Three of these, face to face, drive a single-bearing alternator from a diesel's flywheel: together they pass on 577 N m at 1,800 rpm, and for an instant ten times that in an electrical fault, and they centre the rotor's front end yet yield to small errors of alignment. About the shaft's axis, the flywheel (SAE J620, size 11.5) has a recess of 352.42 mm, flat from 300 mm diameter outward, with eight M10 threads on a 333.4 mm circle; the rotor has a 49.8 mm spigot and a 150 mm flange with eight M12 threads on a 120 mm circle, in line with the others. With 400 generator sets a year, 1,200 discs are needed.

Stiff in torsion but soft in bending means thin sheet, so each disc is flat S355 of 1.21 mm, laser cut. Three loose discs are as strong in torsion as one of 3.63 mm, but bend 3² = 9 times as easily. They flex in the free ring between the 150 mm flange and the flywheel's seat at 300 mm.

The weakest section runs through the inner holes. In a fault 5,770 / 0.06 = 96 kN act there on 3.63 x (377 - 8 x 13.5) = 976 mm², which is 98 MPa in shear, about half of what S355 bears.

The outside is 352.3 mm, 0.12 mm under the recess, and the 50 mm bore has 0.2 mm on the spigot, so both ends are centred by the disc itself. The holes, 11 mm for M10 and 13.5 mm for M12, only need to clear their screws. The discs are blackened and not painted, because paint would settle under the screws and loosen them.

The model, in CadQuery:

```python
"""Drive disc."""

import cadquery as cq

DISC_D = 352.3
DISC_CIRCLE = 333.4
DISC_T = 1.21
HUB_CIRCLE = 120
SPIGOT_D = 50

CLEARANCE = {10: 11, 12: 13.5}

result = (
    cq.Workplane("YZ")
    .circle(DISC_D / 2)
    .circle(SPIGOT_D / 2)
    .extrude(DISC_T)
)
for circle_d, screw in ((DISC_CIRCLE, 10), (HUB_CIRCLE, 12)):
    holes = (
        cq.Workplane("YZ")
        .polarArray(circle_d / 2, 22.5, 360, 8)
        .circle(CLEARANCE[screw] / 2)
        .extrude(DISC_T)
    )
    result = result.cut(holes)
```
